A fixed axle carries one pair of road wheels inside the rubber track of a field carrier. All distances are from its middle.

- It passes through a 40 mm square beam, by a 24.25 mm hole in each wall, and must never turn or shift.
- On each side sits a wheel on two ball bearings, 20 × 42 × 12 mm, with a spacer between them. The set fills 42 to 78 mm.
- A 4 mm washer and an M8 screw in the axle's end clamp the inner rings.
- Wheel treads also reach from 42 to 78 mm. A kerb can load one wheel with 4 kN, at worst on the tread's outer edge.
- The beam is coated after assembly with its axles.
- Needed: 300 a year.

The holes allow a 24 mm middle, and the bearings ask for 20 mm journals. The step between them, 42 mm from the middle, is the stop for the inner bearing. This is a plain turned part from S355 bar, which also welds well into the beam.

With 4 kN on the tread's outer edge, the journal is the weakest section: 4,000 × 36 / 785 mm³ = 183 MPa at the step. At the beam's face the 24 mm part sees 171 MPa. Both stay near half of yield.

Each end stops at 77.5 mm, half a millimetre short of the bearings, so the washer presses on the inner ring and not on the axle. The M8 threads are 18 mm deep, and their drilled holes end more than 11 mm before the step. Journals, threads and the faces of both steps are masked for coating, as paint under a clamped inner ring would creep and slacken the screw.

The model, in OpenSCAD:

```openscad
// Wheel axle.

$fn = 96;

SIDES = [-1, 1];
PITCH = 1.25;  // M8, ISO metric coarse
TAP_DRILL = 6.8;
EDGE = 0.5;  // broken edges and lead-ins
WHEEL_IN = 42;
WHEEL_OUT = 78;
WHEEL_BEARING = [20, 42, 12];
BAR_D = 24;
END_GAP = 0.5;
END_CHAMFER = 1;
THREAD = 8;
THREAD_DEPTH = 18;
eps = 0.01;

function drill_depth(depth) = depth + 3 * PITCH;

// A blind thread in the end face at z = 0, which looks along +z.
module tapped_end(d, depth) {
    core = TAP_DRILL;
    deep = drill_depth(depth);
    rotate_extrude()
        polygon([
            [0, eps],
            [0, -deep - 0.3 * core],
            [core / 2, -deep],
            [core / 2, -depth],
            [d / 2, -depth],
            [d / 2, -EDGE],
            [d / 2 + EDGE, 0],
            [d / 2 + EDGE, eps]
        ]);
}

module wheel_axle_body(middle, end) {
    seat_r = WHEEL_BEARING[0] / 2;
    middle_r = middle / 2;
    rotate_extrude()
        polygon([
            [0, -end],
            [seat_r - END_CHAMFER, -end],
            [seat_r, -end + END_CHAMFER],
            [seat_r, -WHEEL_IN],
            [middle_r - EDGE, -WHEEL_IN],
            [middle_r, -WHEEL_IN + EDGE],
            [middle_r, WHEEL_IN - EDGE],
            [middle_r - EDGE, WHEEL_IN],
            [seat_r, WHEEL_IN],
            [seat_r, end - END_CHAMFER],
            [seat_r - END_CHAMFER, end],
            [0, end]
        ]);
}

module wheel_axle() {
    end = WHEEL_OUT - END_GAP;
    difference() {
        wheel_axle_body(BAR_D, end);
        for (way = SIDES)
            translate([0, 0, way * end])
                rotate([way > 0 ? 0 : 180, 0, 0])
                    tapped_end(THREAD, THREAD_DEPTH);
    }
}

wheel_axle();
```
